Two of these parts, with two M8 screws, pull together a pair of round flanges in a robot arm's largest seams. They must close the seam with at least 30 kN.

Measure from the seam's mid-plane and axis. Each flange has a rim of R73 that is 3.5 mm wide. Behind it a 45° face falls to R68.5 at 8 mm, and a wall rises at 10 mm with a 1.5 mm round at its root.

A rubber band of R88 inside covers the clamp. It has a bead along each edge, which reaches in to R85.8 and starts 8 mm from the mid-plane. The clamp must back those beads sideways all the way round. The screws are class 12.9, tightened to 35 Nm from outside before the band goes on. Fitters will open the seam for repairs. Three seams an arm make 9,000 pieces a year.

At 35 Nm each M8 pulls 35 / (0.2 x 0.008) = 22 kN. Round a 45° groove with friction of 0.15, two screws close the flanges with π x 22 / 1.35 = 51 kN. Steel has to bear that, so the halves are forged in 42CrMo4 and turned in pairs.

The groove touches only the 45° faces and stays 0.5 mm clear of rim and neck. The halves stop 1 mm apart, so the screws always pull on the flanges. A 0.8 mm chamfer clears the round at the flange's root.

Each half has a tapped end and a plain end, so both are alike. The screws run at R80.2. The head's pocket is 14 mm wide with a 0.5 mm round at its floor, and it comes very close to the groove's root there. The outer rib is 16 mm wide, so 1 mm remains on each side of the pocket to back the band's beads.

The model, in FreeCAD:

```python
"""Large clamp half."""

import FreeCAD as App
import Part
from FreeCAD import Vector

EDGE = 0.3
PITCH = {2.5: 0.45, 3: 0.5, 4: 0.7, 5: 0.8, 6: 1, 8: 1.25}
TAP_DRILL = {2.5: 2.05, 3: 2.5, 4: 3.3, 5: 4.2, 6: 5, 8: 6.8}
CLEARANCE = {2.5: 2.9, 3: 3.4, 4: 4.5, 5: 5.5, 6: 6.6, 8: 8.5, 10: 11}
HEAD = {2.5: 4.5, 3: 5.5, 4: 7, 5: 8.5, 6: 10, 8: 13}  # ISO 4762

r = 90  # of the skin
band = 20  # width, without the overhang
ridge = 73  # radius of the flange's tip
neck = 68.5
screw = 8
screw_r = 80.2

NECK_LENGTH = 2
BAND_THICKNESS = 2
BEAD_SLOT = 2
BEAD_DEPTH = 2.2
CLAMP_SPLIT = 1
CLAMP_PLAY = 0.5
CLAMP_GRIP = 8
CLAMP_THREAD = 14
CLAMP_CHAMFER, HEAD_SEAT_R = 0.8, 0.5  # clear of the neck's root; round the floor of the head's pocket

land = band / 2 - NECK_LENGTH - (ridge - neck)


def section(profile):
    """A face from corners (r, z) or (r, z, chamfer)."""
    corners = [Vector(corner[0], 0, corner[1]) for corner in profile]
    points = []
    for i, corner in enumerate(profile):
        here = corners[i]
        if len(corner) == 2:
            points.append(here)
            continue
        for other in (corners[i - 1], corners[(i + 1) % len(corners)]):
            way = other - here
            way.normalize()
            points.append(here + way * corner[2])
    return Part.Face(Part.makePolygon(points + points[:1]))


def clamp_profile():
    half, inner, root, outer = band / 2 - CLAMP_PLAY, neck + CLAMP_PLAY, ridge + CLAMP_PLAY, r - BAND_THICKNESS
    wide, narrow = land + ridge - inner, land - CLAMP_PLAY
    floor, cheek = outer - BEAD_DEPTH - 0.4, band / 2 - BEAD_SLOT
    rib = [(outer, cheek, EDGE), (floor, cheek)]
    side = [*rib, (floor, half, EDGE), (inner, half, CLAMP_CHAMFER), (inner, wide), (root, narrow)]
    return side + [(x, -z, *edge) for x, z, *edge in side[::-1]]


def clamp_holes():
    way = Vector(0, 1, 0)
    thread = Vector(-screw_r, CLAMP_SPLIT / 2, 0)
    clearance = Vector(screw_r, CLAMP_SPLIT / 2, 0)
    return [
        Part.makeCylinder(screw / 2, CLAMP_THREAD, thread, way),
        Part.makeCylinder(TAP_DRILL[screw] / 2, CLAMP_THREAD + 3 * PITCH[screw], thread, way),
        Part.makeCylinder(CLEARANCE[screw] / 2, CLAMP_GRIP, clearance, way),
    ]


def head_pocket():
    """A slot for the screw's head, open to the outside."""
    w = HEAD[screw] / 2 + HEAD_SEAT_R
    p1, p2 = Vector(r, CLAMP_GRIP, -w), Vector(screw_r, CLAMP_GRIP, -w)
    p3, p4 = Vector(screw_r, CLAMP_GRIP, w), Vector(r, CLAMP_GRIP, w)
    slot = Part.Wire([
        Part.LineSegment(p1, p2).toShape(),
        Part.Arc(p2, Vector(screw_r - w, CLAMP_GRIP, 0), p3).toShape(),
        Part.LineSegment(p3, p4).toShape(),
        Part.Arc(p4, Vector(r + w, CLAMP_GRIP, 0), p1).toShape(),
    ])
    pocket = Part.Face(slot).extrude(Vector(0, r, 0))
    floor_edges = [e for e in pocket.Edges if abs(e.CenterOfMass.y - CLAMP_GRIP) < 1e-4]
    return pocket.makeFillet(HEAD_SEAT_R, floor_edges)


clamp = section(clamp_profile()).revolve(Vector(0, 0, 0), Vector(0, 0, 1), 180)
split = Part.makeBox(2 * r, 1 + CLAMP_SPLIT / 2, 2 * band, Vector(-r, -1, -band))
clamp = clamp.cut(split)
for hole in clamp_holes():
    clamp = clamp.cut(hole)
clamp = clamp.cut(head_pocket()).removeSplitter()

result = clamp
Part.show(result)
```
